A desktop pen plotter has a bridge that travels on two side rails; design the rail, of which 2,000 are needed a year. Measured from the rail's centre, wheels 15.4 mm across and 9 mm wide, with 45 degree flanks, run above and below it with their axles 15.94 mm away, over 326 mm of its length. A toothed belt 6 mm wide and 1.4 mm thick lies along the rail under the upper wheels. Three cross members, 20 x 20 mm with M5 threads in their ends, butt against the inner side at mid-length and 180 mm to either side. The bridge's end plate passes 11.5 mm outside the centre. The rail carries 10 N from the bridge, indoors, and may be up to 420 mm long.

The rail has to be track, belt channel and frame member at once, and V-slot extrusion of 20 x 20 mm is all three. Its 90 degree grooves fit the wheels' flanks, and the 6.2 mm slot mouth lets the 6 mm belt through. Sawn stock needs no tooling. The length of 380 mm ends flush with the outer cross members and leaves 54 mm beyond the wheels' run for stops and belt ends.

Between the outer cross members the sag is 10 x 360³ / (48 x 69,000 x 7,000) = 0.02 mm. Three 5.5 mm holes cross the rail for M5 screws. Each is counterbored 8.8 mm wide and 6 mm deep from the outer side, so that a 5 mm high head lies 1 mm under the surface. That matters because the end plate passes only 1.5 mm from it. The grooves above and below stay uncut.

CAD program (build123d, mm):

```python
"""Side rail, along Z about its centre; +X is the outer side and Y is vertical."""

from functools import cache
from build123d import *

M5_CLEAR = 5.5
RAIL = 20
RAIL_CORNER = 1
SLOT_VEE, SLOT_MOUTH, SLOT_WIDE = 9.2, 6.2, 11
SLOT_LIP, SLOT_WALL, SLOT_DEPTH = 1.8, 3.6, 6
CORE_HOLE = 4.2
SIDE_RAIL_LENGTH = 380
CORNER_BORE = 8.8
CROSS_RAIL_X = (SIDE_RAIL_LENGTH - RAIL) / 2
CROSS_RAIL_XS = (-CROSS_RAIL_X, CROSS_RAIL_X, 0)  # places of the cross members along the rail


def mirrored(*half):
    """A whole outline from its right half, listed from bottom to top."""
    return [*half, *[(-x, y) for x, y in reversed(half)]]


def slot_outline():
    """The top slot of a rail, with a 90 degree V for the wheels."""
    top, vee = RAIL / 2, (SLOT_VEE - SLOT_MOUTH) / 2
    return mirrored((SLOT_MOUTH / 2, top - SLOT_DEPTH), (SLOT_WIDE / 2, top - SLOT_WALL), (SLOT_WIDE / 2, top - SLOT_LIP),
                    (SLOT_MOUTH / 2, top - SLOT_LIP), (SLOT_MOUTH / 2, top - vee), (SLOT_VEE / 2, top))


@cache
def rail_section():
    """V-slot 20 x 20: four slots round a core to tap M5."""
    with BuildSketch() as section:
        RectangleRounded(RAIL, RAIL, RAIL_CORNER)
        with PolarLocations(0, 4):
            Polygon(*slot_outline(), align=None, mode=Mode.SUBTRACT)
        Circle(CORE_HOLE / 2, mode=Mode.SUBTRACT)
    return section.sketch


with BuildPart() as rail:
    extrude(rail_section(), amount=SIDE_RAIL_LENGTH / 2, both=True)
    with Locations(Plane.YZ.offset(RAIL / 2)), Locations(*[(0, x) for x in CROSS_RAIL_XS]):
        CounterBoreHole(M5_CLEAR / 2, CORNER_BORE / 2, SLOT_DEPTH)

result = rail.part
```
